Each rubber track of a survey robot is pulled by one toothed wheel. Design that wheel.

- Belt: 6 mm thick, with holes every 45 mm, 21 mm along the belt and 26 mm across. It keeps its pitch about 4 mm from its inner face.
- Guide horns on the belt's inner side stand 28 mm apart and pass either side of the wheel.
- The axle is 95 mm above the ground; belt and tread together are 13 mm thick.
- Hub: a 29.9 mm spigot, and a flange with six M5 threads on a 70 mm circle, against which the wheel's inner face lies.
- Torque: 6.3 N·m steady, 12 N·m peak, both ways, at 60 rpm.
- Wet sand and salt water, with no lubrication.
- 20 a year.

Axle height less belt and tread gives the rim: 95 - 13 = 82 mm radius. The pitch line is then about 86 mm out, and 2π x 86 / 45 gives 12 teeth.

Acetal runs dry against rubber, takes up little water and cannot rust. At 24 mm thick the wheel has 1 mm a side in the belt's holes and 2 mm a side to the horns.

The teeth are 8 mm high, so they pass through the belt. They taper to 8 mm at the tip to enter and leave freely. With 4.5 mm root fillets their feet stay under 20 mm, inside the 21 mm holes. If one tooth takes the whole peak, 12 / 0.086 = 140 N, its root sees less than 2 MPa.

A 30 mm bore centres the wheel on the spigot, and six 5.5 mm holes pass the screws. Every face is square to the plate, so one milling set-up makes it.

The part in build123d (millimetres):

```python
"""Drive wheel."""

import math
from build123d import *

Z = Vector(0, 0, 1)
CLEAR = {3: 3.4, 4: 4.5, 5: 5.5, 6: 6.6}  # clearance holes
WHEEL_R, WHEEL_T = 82, 24
TEETH, TOOTH_H, TOOTH_BASE, TOOTH_TIP, TOOTH_ROOT = 12, 8, 14, 8, 4.5
HUB_PCD = 70
HUB_SCREWS = 6
HUB_SPIGOT = 30


def polar(r, degrees):
    return r * math.cos(math.radians(degrees)), r * math.sin(math.radians(degrees))


def ring_of(pcd, count, start=0):
    return [polar(pcd / 2, start + 360 * k / count) for k in range(count)]


def aim(at, way):
    """A place whose z points along way."""
    return Plane(at, z_dir=way).location


def rods(places, way, d, length, mode=Mode.ADD):
    with Locations(*[aim(at, way) for at in places]):
        Cylinder(d / 2, length, align=(Align.CENTER, Align.CENTER, Align.MIN), mode=mode)


def holes(places, way, d, length):
    rods(places, way, d, length, Mode.SUBTRACT)


def on(z, points):
    return [(x, y, z) for x, y in points]


with BuildPart() as wheel:
    with BuildSketch() as rim:
        Circle(WHEEL_R)
        with PolarLocations(WHEEL_R, TEETH, start_angle=180 / TEETH):
            Polygon((-1, -TOOTH_BASE / 2), (TOOTH_H, -TOOTH_TIP / 2), (TOOTH_H, TOOTH_TIP / 2), (-1, TOOTH_BASE / 2), align=None)
        fillet([v for v in rim.vertices() if math.hypot(v.X, v.Y) < WHEEL_R + 1 and abs(v.Y) > 1], TOOTH_ROOT)
        fillet([v for v in rim.vertices() if math.hypot(v.X, v.Y) > WHEEL_R + TOOTH_H - 1], 2)
    extrude(amount=WHEEL_T)
    holes([(0, 0, 0)], Z, HUB_SPIGOT, WHEEL_T)
    holes(on(0, ring_of(HUB_PCD, HUB_SCREWS)), Z, CLEAR[5], WHEEL_T)

result = wheel.part
```
